A person starts a petrol engine by pulling a 4.5 mm rope with up to 300 N, often with gloves on, and this is what the hand holds. The rope's end is tied in a knot about 13 mm across, which must not chafe the fingers; between pulls a spring draws the grip back against the rope guide, a rounded steel ring 13 mm across with a 5.5 mm bore. It hangs outdoors in sun and rain near a warm engine, and the maker needs 20,000 a year.

Fingers on both sides of the rope keep the pull central, so the grip is a T: a bar 70 mm long on an 11 mm stem. The bar's underside starts 24 mm above the foot's lower face and rises by 9 degrees toward its ends, which leaves room for gloved fingers in front of the engine. A pull of 300 N would press sharp edges into the fingers, so the underside's two long edges are rounded to a 2 mm radius, which thins neither the walls nor the floor.

The stem ends in a 22 mm foot that covers the guide's ring. Its rope hole opens to 9 mm there, so the rope doesn't rub on an edge, and narrows to 5.5 mm under the knot.

PA6 is tough enough for jerks and bears the engine's warmth. A solid bar would sink and cool slowly, so it is hollowed from the top into three pockets with walls of 2.3 to 2.7 mm and two cross ribs. The middle pocket takes the knot, out of reach of the fingers. The mould parts along the bar, with slides for the pockets and the rope hole.

The part in CadQuery (millimetres):

```python
"""Starter grip."""

from math import radians, tan
import cadquery as cq

SIDES = (-1, 1)
PLASTIC = 2.5  # moulded wall
TEE_L, TEE_H, TEE_DEEP, TEE_SLOPE, TEE_RIBS = 70, 45, 21, 9, 20
FERRULE_BORE = 5.5
EDGE_R = 2  # on the long edges that the fingers pull


def outline(points, r):
    """A polygon with rounded corners."""
    face = cq.Face.makeFromWires(cq.Wire.makePolygon([cq.Vector(*p) for p in points], close=True))
    return face.fillet2D(r, face.Vertices()).outerWire()


def turned(*profile):
    """Revolves a profile of (radius, z) about z."""
    return cq.Workplane("XZ").polyline(profile).close().revolve(360, (0, 0, 0), (0, 1, 0))


def across(points):
    """A prism of (x, z) points that runs across the whole grip."""
    return cq.Workplane("XZ", origin=(0, 20, 0)).polyline(points).close().extrude(40)


def tee_plan(z=0):
    end = TEE_L / 2
    points = [(-end, -6.5), (0, -10), (end, -6.5), (end, 6.5), (0, 10), (-end, 6.5)]
    wire = outline([(x, y, z) for x, y in points], 5)
    return cq.Workplane("XY", origin=(0, 0, z)).add(wire).toPending()


def tee_pockets():
    """Three hollows, of which the middle one takes the rope's knot."""
    top, bottom = TEE_H + 30, TEE_H - TEE_DEEP
    pockets = tee_plan(top).offset2D(-1.8).extrude(bottom - top, taper=1)

    # ribs, thicker towards the floor by the draft
    thin = 0.5
    thick = thin + (top - bottom) * tan(radians(1))
    for s in SIDES:
        x = s * TEE_RIBS / 2
        pockets = pockets.cut(
            across([(x - thick, bottom), (x + thick, bottom), (x + thin, top), (x - thin, top)])
        )

    # the floor follows the slope of the underside
    floor = bottom + PLASTIC
    rise = 40 * tan(radians(TEE_SLOPE))
    return pockets.intersect(
        across([(0, floor), (40, floor + rise), (40, top + 5), (-40, top + 5), (-40, floor + rise)])
    )


def finger_edges():
    """What the radius takes off the bar's long lower edges."""
    wide, narrow, draft = 10, 6.5, tan(radians(1.5))  # the bar's half widths and its draft
    inset = EDGE_R - 0.02  # the arc ends just outside the bar's faces, for a clean cut
    y = wide - inset
    z = TEE_H - TEE_DEEP + y * draft + inset
    middle = EDGE_R * 0.5**0.5
    corner = (
        cq.Workplane("YZ", origin=(0, y, z))
        .moveTo(0, -EDGE_R)
        .threePointArc((middle, -middle), (EDGE_R, 0))
        .lineTo(2 * EDGE_R, -2 * EDGE_R)
        .close()
        .val()
    )

    # along the edge, which rises and runs inward toward the bar's end
    rise = TEE_L / 2 * tan(radians(TEE_SLOPE)) - (wide - narrow) * draft
    quarter = cq.Solid.extrudeLinear(corner, [], cq.Vector(TEE_L / 2, narrow - wide, rise))
    return cq.Workplane("XY").add(quarter).mirror("YZ", union=True).mirror("XZ", union=True)


end, root = TEE_L / 2 + 2, TEE_H - TEE_DEEP
half = [(0, root), (end, root + end * tan(radians(TEE_SLOPE))), (end, TEE_H - 3), (0, TEE_H)]
profile = half + [(-x, z) for x, z in half[2:0:-1]]

grip = (
    cq.Workplane("XZ")
    .add(outline([(x, 0, z) for x, z in profile], 4))
    .toPending()
    .extrude(12, taper=1.5)
    .mirror("XZ", union=True)
    .intersect(tee_plan().extrude(TEE_H))
    .cut(finger_edges())
    .union(turned((0, 0), (11, 0), (11, 3), (5.5, 7), (5.5, root + 2), (0, root + 2)))
    .cut(tee_pockets())
    .cut(turned((0, 0), (4.5, 0), (FERRULE_BORE / 2 + 0.3, 8), (FERRULE_BORE / 2, root + 5), (0, root + 5)))
)

result = grip
```
